Each runway of a vehicle lift rests on a crossbeam at both ends through a plate. All four plates should be alike: 4,000 a year.

Datum: the runway's end, with x outward and y from its middle.
- The runway's deck lies on the plate and ends at x 0. Between its side walls it is 498 mm wide, with 7.5 mm inside bends.
- The beam's top spans x 1 to 81. Two M12 bolts stand at x 41, y ±116.
- Two 38 mm sheave pins need their upper ends held at x -31, y ±120.
- The ramp hooks in with two 16 mm pins at x 107, y ±148. Its slope begins at x 149.
- In its place a wheel stop drops in, on two legs 30 mm long in x and 15 mm wide, centred on x 97, y ±90. The legs must be free to bear on the beam's outer wall.
- The runway's end brings 15 kN. Wet salt gets in.

This plate joins the runway to the beam and locates everything that hooks on there. I make it from 12 mm S355, laser-cut in one pass, since every opening is wider than the plate is thick. With 15 kN taken at the beam's middle, bending at the runway's end is about 53 MPa.

It reaches 120 mm under the deck, for long welds, and 127 mm outward, short of the ramp's slope. At 482 mm wide it leaves 8 mm at each wall, which clears the deck's bends and takes the side welds. The outer part tapers to 392 mm.

Bolt holes and ramp holes are slots, 6 mm longer across the runway, so that welded parts still line up. The leg openings are 32 x 19 mm. They leave the legs 1 mm fore and aft, so the feet can reach the beam's wall. The sheave pins sit in 38.3 mm holes. After welding the plate is painted.

The model, in CadQuery:

```python
"""End flange. Rests on the beam, takes the ramp's pins or the rear stop's legs, and holds the tops of the sheave pins. Its side welds fill the deck's bends."""

import cadquery as cq

POST_X = 2124
BEAM_W = 80
PIN_HOLE = 38.3
STACK_X = 2052
STACK_Y = 120
RUNWAY_L = 4166
END_T, END_W, END_IN, END_OUT, END_TIP_W = 12, 482, 120, 127, 392
BOLT_PITCH = 232
HOOK_X = 2190
HOOK_PITCH = 296
HOOK_D = 16
LEG_PITCH = 180
LEG_W = 30
LEG_T = 15
LEG_PLAY = 1

end, half = RUNWAY_L / 2, [(-END_IN, END_W / 2), (12, END_W / 2), (END_OUT, END_TIP_W / 2)]
flange = cq.Workplane("XY").polyline([(x, -y) for x, y in half] + half[::-1]).close()
for x, pitch, d in ((POST_X, BOLT_PITCH, 14), (HOOK_X, HOOK_PITCH, HOOK_D + 1)):
    flange = flange.pushPoints([(x - end, -pitch / 2), (x - end, pitch / 2)]).slot2D(6 + d, d, 90)
flange = (
    flange.pushPoints([(STACK_X - end, -STACK_Y), (STACK_X - end, STACK_Y)])
    .circle(PIN_HOLE / 2)
    .extrude(END_T)
)

leg_x = POST_X + (BEAM_W + LEG_W) / 2 + LEG_PLAY - end
leg_holes = (
    cq.Workplane("XY")
    .pushPoints([(leg_x, -LEG_PITCH / 2), (leg_x, LEG_PITCH / 2)])
    .rect(LEG_W + 2 * LEG_PLAY, LEG_T + 4 * LEG_PLAY)
    .extrude(END_T)
    .edges("|Z")
    .fillet(2)
)

result = flange.cut(leg_holes)
```
